The rear casters of a delivery robot need a mount on the steel tower behind its wheels, and several units share it. Mm: x from the axle toward the doors, y from the middle, z from the floor.

- Tower: 3 mm steel web, outer face x 107, y ±150, with slots from y ±94 to ±106 at z 86 to 90.
- Casters: top plates 60 square at (168,±132), upper face z 86, four M6 holes 46 apart. The wheel runs up to 22 off the swivel. Worst load 350 N each, with 10 mm steps.
- Triangular steel gussets stand above at y ±126, from the web to x 224.
- On top: computer, M4 at (148,±70) (188,±70); bracket, M4 at (215,±35).
- From below: posts with M5 threads (217,±75); side covers, M4 at (138,±201) (194,±180).
- The battery slides in under the shelf, up to x 222: y ±65, top z 85. Nothing may stand out below the plate there.
- Down-looking sensors, bodies 26 x 11 on self-adhesive face plates 39 x 17 that stick on from below, lengthwise across the robot, at (232,±110).
- Rear cover's inside at this height: x 249 at y 120.
- 800 a year.

The shelf is a cantilever. With both casters at 350 N and their wheels swung outward, the lever from the tower is 168 + 22 - 107 = 83 mm. A plate 300 mm wide and 4 mm thick has a section modulus of 800 mm³, so 700 x 83 / 800 = 73 MPa at the tower, even without the gussets. Those are there for the shocks of steps.

It is a flat laser-cut piece in S235. Two tabs enter the tower's slots and locate it for welding; zinc plating follows the welding.

The M4 holes are tapped straight into the 4 mm plate. M6 needs more depth than that, so the casters get pressed-in nuts in 8.7 mm holes. Common steel nuts of this kind bite only into sheet up to about HRB 80, which is some 500 MPa of tensile strength. S355 has 470 to 630 MPa, so in it they may not seat, and may spin when the casters are screwed on. That is why the shelf is in S235, which has 360 to 510 MPa and reaches that limit only at the very top of its range; its yield of 235 MPa is still three times the 73 MPa at the tower. The posts' screws pass through 5.5 mm holes.

Beyond the tower's width the outline grows lugs for the side covers. At the rear it grows two ears with windows for the sensors. These ears end at x 243, which leaves about 6 mm to the rear cover.

The part in build123d (millimetres):

```python
"""Caster shelf, of S235: S355 can be too hard for its self-clinching nuts."""

import math
from build123d import *

CLEAR = {3: 3.4, 4: 4.5, 5: 5.5, 6: 6.6, 2.2: 2.6, 2.9: 3.3, 3.5: 3.9}  # clearance hole by screw
CLINCH = {3: 4.2, 4: 5.4, 5: 6.4, 6: 8.7}  # hole by self-clinching nut, for sheet that is thinner than its screw
PANEL_LUGS = [(138, 201), (194, 180)]
PLATE = 3
HEAVY = 4
TOWER_X, TOWER_Y = 107, 150  # outer face of the web, and its half width
SHELF_END, SHELF_TAB = 227, (94, 106)  # the tabs locate a shelf in its tower for welding
CLIFFS = {-1: [(-204, 178, 38), (-253, 0, 90)], 1: [(232, 110, 90)]}  # x, y and turn of the floor sensors: beyond the casters at either end
BATTERY = (320, 130, 50)
MAT_T = 6
CUSHION_T = 3
PACK_END = PLATE - TOWER_X + MAT_T + BATTERY[0]
HATCH_X = PACK_END + CUSHION_T
POST_W = 16
POST_AT = (HATCH_X - POST_W / 2, 75)
UNIT_SCREWS = [(148, 70), (188, 70)]  # x, y of the computer's screws
MAST_FEET = [(215, 35)]
CASTERS = {-1: (195, 105), 1: (168, 132)}
CASTER_H = 86
CASTER_HOLES = 46


def tan(degrees):
    return math.tan(math.radians(degrees))


def both(points):
    """The points and their mirror images in y."""
    return [(p[0], side * p[1], *p[2:]) for p in points for side in ((-1, 1) if p[1] else (1,))]


def whole(half):
    """The corners of a plan that is symmetric in y."""
    return [*half, *((p[0], -p[1], *p[2:]) for p in half[::-1] if p[1])]


def grid(du, dv, u=0, v=0):
    return [(u + i * du / 2, v + j * dv / 2) for i in (-1, 1) for j in (-1, 1)]


def outline(corners, inset=0):
    """A closed wire through corners (u, v, radius), moved inward by inset."""
    points = [Vector(*c[:2]) for c in corners]
    hand = math.copysign(1, sum(a.cross(b).Z for a, b in zip(points, points[1:] + points[:1])))
    turns = []
    for before, p, after, corner in zip(points[-1:] + points, points, points[1:] + points[:1], corners):
        a, b = (p - before).normalized(), (after - p).normalized()
        angle = math.atan2(a.cross(b).Z, a.dot(b))
        p += Vector(-a.Y - b.Y, a.X + b.X) * (hand * inset / (1 + a.dot(b)))
        radius = max(corner[2] - inset * hand * math.copysign(1, angle), 0.6) if any(corner[2:]) else 0
        reach = radius * math.tan(abs(angle) / 2)
        turns.append((p - a * reach, p + (b - a).normalized() * (radius / math.cos(angle / 2) - radius), p + b * reach) if radius else (p,))
    edges = []
    for turn, following in zip(turns, turns[1:] + turns[:1]):
        if len(turn) > 1:
            edges.append(Edge.make_three_point_arc(*turn))
        edges.append(Edge.make_line(turn[-1], following[0]))
    return Wire(edges)


def peg(at, way, radius, length, draft=0):
    """A cylinder from at along way; with draft, a cone that widens that way."""
    plane = Plane(at, z_dir=way)
    return Solid.make_cone(radius, radius + length * tan(draft), length, plane) if draft else Solid.make_cylinder(radius, length, plane)


def holes(plane, points, d, start, end):
    """Round holes along the plane's normal."""
    return [peg(plane.from_local_coords((*p[:2], start)), plane.z_dir, d / 2, end - start) for p in points]


XY = Plane.XY
PZ = Vector(0, 0, 1)
CUT = Mode.SUBTRACT


def cliff_places(end):
    """In plan, of the floor sensors at this end."""
    return [Pos(x, y) * Rot(0, 0, math.copysign(turn, y)) for x, y, turn in both(CLIFFS[end])]


def pierce(plane, start, end, *patterns):
    """Cutters for hole patterns, each given as (points, diameter)."""
    return [hole for points, d in patterns for hole in holes(plane, points, d, start, end)]


CASTER_SCREWS = {end: both(grid(CASTER_HOLES, CASTER_HOLES, *at)) for end, at in CASTERS.items()}
SHELF_TOP = CASTER_H + HEAVY
SENSOR_WINDOW = (26.6, 11.6, 1)


def make_shelf(end, plan, tapped=(), clear=(), sensors=()):
    tab = [(TOWER_X, SHELF_TAB[0]), (TOWER_X - PLATE, SHELF_TAB[0]), (TOWER_X - PLATE, SHELF_TAB[1]), (TOWER_X, SHELF_TAB[1])]
    with BuildPart() as shelf:
        with BuildSketch(XY.offset(CASTER_H)):
            add(Face(outline(whole([*tab, *plan][::-1]))))
            for place in sensors:
                with Locations(place):
                    RectangleRounded(*SENSOR_WINDOW, mode=CUT)
        extrude(amount=HEAVY, dir=PZ)
        add(pierce(XY, CASTER_H, SHELF_TOP, (CASTER_SCREWS[end], CLINCH[6]), (both([*UNIT_SCREWS, *tapped]), 4), (both(clear), CLEAR[5])), mode=CUT)
    return shelf.part


(x0, y0), (x1, y1), (x, y, _) = *PANEL_LUGS, *CLIFFS[1]
lugs = [(x0 - 10, TOWER_Y, 10), (x0 - 10, y0 + 7, 6), (x0 + 8, y0 + 7, 6), (x1 - 12, y1 + 7, 6), (x1 + 8, y1 + 7, 6), (x1 + 14, y + 24, 5)]
ear = [(x + 11, y + 20, 8), (x + 11, y - 20, 6), (SHELF_END, y - 24, 4)]

result = make_shelf(1, [(TOWER_X, TOWER_Y), *lugs, *ear], MAST_FEET + PANEL_LUGS, [POST_AT], cliff_places(1))
```
